This frame covers the main brush of a robot vacuum cleaner from below. The owner removes it by hand to clean the brush.

Datum: the floor under the robot's centre; x right, y forward, in mm.

- Recess: x −90.7 to 80, y −77.7 to −11.9, roof at z 14. The brush trough is open above it from x −80.5 to 80 and y −77.5 to −20.7, so there is a roof only in front and at the left end. The trough's back slopes up and forward at 45° from y −77.5, z 19.
- Brush: axis at y −42, z 19.5; radius 20.5; x −68 to 70. Its core ends in flanges 23 across, at x −72.3 to −70 and 72.5 to 74.5.
- Its idle bearing sits in a block 16 square, x −85 to −75, which this frame must hold up and keep from sliding out.
- A turning felt, 18.6 across, at x 77.6 to 80.3.
- Behind the brush, dust must rise to a throat whose lower edge is at y −71, z 25.6.
- A rubber lip is screwed on below at y −66.8, x ±19 and ±57, with 2.2 tapping screws.
- Holds: pockets in front (z 12.5 to 18, 3 deep) and ledges behind (top z 16, edge y −77.5), all at x ±44 and 15 wide.
- Nothing below z 5. It may carry 28 N.
- 300,000 a year.

Tool-free removal calls for snap latches, and ABS bends enough for them. The frame is a shallow moulded tray with a 1.8 mm floor and 1.5 mm walls, whose rim passes weight from below into the recess's roof, but only in front and at the left end. Behind and at the right nothing lies above the rim: with the rim alone, 28 N on the lip would lift the rear by nearly 2 mm, until the trough's sloping back pressed on the latches. So three upright ribs stand between rear wall and ramp, at x 0 and ±68, 1.2 mm thick at the foot. Their tops lie 0.3 mm below that slope, and end level with the ramp. The slope also pushes the frame forward, by 0.25 mm at most. The rear thus rises by no more than 0.3 + 0.25 = 0.55 mm, and the barbs still overlap their ledges by 0.8 − 0.25 = 0.55 mm.

Its opening is 150 × 37 mm and clears the bristles by a fraction of a millimetre at front and rear. Behind it a hollow ramp climbs to 22 mm, just below the throat, and contains the four screw bosses for the lip.

Two tabs hook into the front pockets. At the rear, 22 mm of the wall are cut free at each side as a latch, 2 mm thick. Its barb is 5 mm wide and overlaps the ledge by about 0.8 mm; its near edge, 16 mm from the root, must come clear too. The strain is 1.5 × 2 × 0.8/16² = 0.9 %. That suits a latch that is opened again and again: ABS yields at some 2.5 %, and repeated bending should stay below about 2.5 × 0.7 × 0.6 = 1.05 %. A barb 8 mm wide would reach to 13 mm from the root, and its strain of 1.5 × 2 × 0.8/13² = 1.4 % would be too much. 

A raised seat at 11.5 mm holds the bearing block up, and a wall behind it stops it from sliding out. A round notch clears the felt by 0.25 mm.

CAD program (build123d, mm):

```python
"""Roller guard."""

import math
from build123d import *

PLATE = 2.5  # thickness of the robot's sole
THIN = 1.8  # thickness of the frame's floor
DRAFT = 1
LEAN = 0.6  # draft of tall walls and posts
CORNER = 1
PILOT = {2.2: 1.8, 2.6: 2.1, 3: 2.4}  # cored holes for tapping screws
SOLE = 10
FLOOR = SOLE + PLATE
ROLLER_Y = -42
ROLLER_Z = 19.5
CORE_X = (-70, 74.5)
DRIVE_FELT_D = 18.6
GUARD_X, GUARD_Y, GUARD_Z = (-90.5, 80), (-77.6, -12), (8, 14)
GUARD_LATCH_X, GUARD_SILL, LATCH_T, RAMP_Y = 44, 16, 2, -60.3
LIP_X = (-72, 74)
LIP_SCREWS = [(x, -66.8) for x in (-57, -19, 19, 57)]
CAP_X, CAP_W = (-85, -75), 16
TROUGH_BACK = 96.5  # z - y along the trough's sloping back
SIDES = -1, 1
CUT, KEEP = Mode.SUBTRACT, Mode.INTERSECT
ARC = "arc"  # marks the middle point of an arc in an outline


def level(z):
    return Plane.XY.offset(z)


def outline(points):
    """A flat face through the points; (x, y, ARC) is the middle of an arc, and (x, y, radius) a rounded corner."""
    edges, ring = [], [*points, points[0]]
    for k, (a, b) in enumerate(zip(ring, ring[1:])):
        if ARC in b:
            edges.append(Edge.make_three_point_arc(a[:2], b[:2], ring[k + 2][:2]))
        elif ARC not in a:
            edges.append(Edge.make_line(a[:2], b[:2]))
    face = Face(Wire(edges))
    for x, y, r in [point for point in points if ARC not in point and any(point[2:])]:
        face = face.fillet_2d(r, [face.vertices().sort_by_distance((x, y))[0]])
    return face if face.normal_at().Z > 0 else -face


def edges_at(shape, z):
    return [edge for edge in shape.edges() if all(abs((edge @ t).Z - z) < 0.001 for t in (0, 0.5, 1))]


def blended(solid, ease=None, foot=None):
    """ease: (z, radius) rounds the solid's edges at that height. foot: (z, radius) runs a fillet round it where it meets a floor or roof there."""
    if ease:
        solid = solid.fillet(ease[1], edges_at(solid, ease[0]))
    if foot:
        (z, r), middle = foot, solid.bounding_box().center()
        floor = Solid.make_cylinder(300, 80, Plane((middle.X, middle.Y, z), z_dir=(0, 0, z - middle.Z)))
        both = solid.fuse(floor).solid()
        solid = solid.fuse(both.fillet(r, [edge for edge in edges_at(both, z) if edge.length < 1000]).cut(floor))
    return solid


def pull(amount, draft=DRAFT, mode=Mode.ADD, sketch=None, **blends):
    """Extrudes the sketch along z; its sides lean in by the draft, or out if that is negative."""
    solids = []
    for prism in extrude(sketch, amount, dir=(0, 0, 1), mode=Mode.PRIVATE).solids():
        box = prism.bounding_box()
        base = Plane((0, 0, box.min.Z if amount > 0 else box.max.Z), z_dir=(0, 0, amount))
        solids.append(prism.draft([f for f in prism.faces() if abs(f.normal_at().Z) < 0.5], base, draft) if draft else prism)
    add([blended(solid, **blends) for solid in solids], mode=mode)


def pad(xs, ys, z0, z1, r=0, draft=DRAFT, mode=Mode.ADD, **blends):
    """A drafted block that has these sizes at z0."""
    with BuildSketch(level(z0)) as plan:
        with Locations((sum(xs) / 2, sum(ys) / 2)):
            Rectangle(abs(xs[1] - xs[0]), abs(ys[1] - ys[0]))
        if r:
            fillet(plan.vertices(), r)
    pull(z1 - z0, draft, mode, plan.sketch, **blends)


def pins(points, d, z0, z1, draft=0, mode=Mode.ADD, **blends):
    """Round bosses or holes that have this diameter at z0."""
    h, planes = abs(z1 - z0), [Plane((x, y, z0), x_dir=(0.6, 0.8, 0), z_dir=(0, 0, z1 - z0)) for x, y in points]
    add([blended(Solid.make_cone(d / 2, d / 2 - h * math.tan(math.radians(draft)), h, p) if draft else Solid.make_cylinder(d / 2, h, p), **blends) for p in planes], mode=mode)


def pilots(points, screw, z0, z1):
    """Cored holes for tapping screws that enter at z0, with a lead-in; deep ones taper."""
    pins(points, PILOT[screw], z0, z1, LEAN if abs(z1 - z0) > 8 else 0, CUT)
    pins(points, PILOT[screw] + 0.6, z0, z0 + math.copysign(0.4, z1 - z0), 45, CUT)


def across(points, xs, mode=Mode.ADD):
    """Extrudes an outline of (y, z) along x."""
    add(extrude(Plane.YZ.offset(xs[0]) * outline(points), xs[1] - xs[0], dir=(1, 0, 0), mode=Mode.PRIVATE), mode=mode)


def rod(d, xs, y, z, mode=Mode.ADD):
    """A cylinder along x."""
    add(Solid.make_cylinder(d / 2, abs(xs[1] - xs[0]), Plane.YZ.offset(min(xs))).moved(Pos(0, y, z)), mode=mode)


def guard_ramp(inset):
    """The ramp up to the throat, hollow from below."""
    with BuildPart() as ramp:
        across([(RAMP_Y - inset, GUARD_Z[0] - inset), (RAMP_Y - 0.3 - inset, 10 - inset / 3), (-68.6 - inset / 8, 22 - 1.7 * inset, inset / 3), (-71.8 + inset, 22 - 1.7 * inset, inset / 3), (-72.1 + inset, GUARD_Z[0] - inset)], (-80, 80))
        pad((LIP_X[0] + inset, LIP_X[1] - inset), (-80, -50), 5, 25, mode=KEEP)
    return ramp.part


GUARD_PLAN = (GUARD_X[0] + 0.2, GUARD_X[1] - 0.4), (GUARD_Y[0] + 0.3, GUARD_Y[1] - 0.15)

((x0, x1), (y0, y1)), (low, top) = GUARD_PLAN, GUARD_Z
with BuildPart() as bosses:
    pins(LIP_SCREWS, 4.4, low, 22, -DRAFT)
    add(guard_ramp(0.8), mode=KEEP)
with BuildPart() as ribs:  # they pass weight from below into the trough's sloping back
    for x in (-68, 0, 68):
        pad((x - 0.6, x + 0.6), (y0 + 1, -71.3), low + 1, 22, draft=LEAN)
    slope = TROUGH_BACK - 0.3
    across([(y0, y0 + slope), (y0, 23), (23 - slope, 23)], (-70, 70), CUT)
with BuildPart() as guard:
    pad((x0, x1), (y0, y1), top, low, r=1.8)
    chamfer(guard.faces().sort_by(Axis.Z)[0].edges(), 1)
    pad((x0 + 1.5, x1 - 1.5), (y0 + 1.5, y1 - 1.5), top, low + THIN, r=1, mode=CUT, ease=(low + THIN, CORNER - 0.2))
    pad((CORE_X[0] - 4.5, CORE_X[1] + 1), (RAMP_Y, -23.4), low + 3, low, r=0.5, mode=CUT)  # suction opening
    rod(DRIVE_FELT_D + 0.5, (x1 - 3, x1 + 1), ROLLER_Y, ROLLER_Z, CUT)
    add(guard_ramp(0))
    add(guard_ramp(1.6), mode=CUT)
    add(bosses.part)
    add(ribs.part)
    pilots(LIP_SCREWS, 2.2, low, 15.5)
    pad((CAP_X[0], CAP_X[1] - 2), (ROLLER_Y - 5, ROLLER_Y + 5), low + 1, ROLLER_Z - CAP_W / 2)  # seat and back stop of the bearing block
    pad((CAP_X[0] - 1.9, CAP_X[0] - 0.1), (ROLLER_Y - 5, ROLLER_Y + 5), low + 1, ROLLER_Z, draft=LEAN)
    for s in SIDES:
        x = s * GUARD_LATCH_X
        # 22 mm of the rear wall are cut free as a latch; a fingertip pushes its tab forward
        pad((x - s * 5.5, x + s * 18), (y0 + 1, y0 + LATCH_T), top, low + 1, draft=-DRAFT)
        pad((x - s * 6.6, x + s * 17), (y0 + LATCH_T + 0.15, y0 + LATCH_T + 1.8), low - 1, low + THIN + 1, draft=0, mode=CUT)
        pad((x - s * 6.6, x - s * 5), (y0 - 1, y0 + LATCH_T + 1.8), low, top + 1, draft=-DRAFT, mode=CUT)
        across([(y0 + 0.9, low - 1.5), (y0 + 0.2, low + 1), (y0, top), (y0, GUARD_SILL + 0.1), (y0 - 1, GUARD_SILL + 0.1), (y0 - 1, GUARD_SILL + 0.5), (y0 + 0.2, GUARD_SILL + 2.3), (y0 + 1.3, GUARD_SILL + 2.3),
                (y0 + LATCH_T, top), (y0 + LATCH_T, low), (y0 + LATCH_T - 0.05, low - 1.5)], sorted((x - s * 4, x + s)))  # the barb keeps 16 from the latch's root
        for fence in (x - s * 9, x + s * 20):  # the edge of a door sill meets these, not the latch's tab
            pad((fence - 0.9, fence + 0.9), (y0 + 0.1, y0 + 4.8), low + 1.2, low - 2)
        pad((x - 7, x + 7), (y1 - 1, y1 + 1.8), FLOOR + 0.1, top, draft=0)  # tab

result = guard.part
```
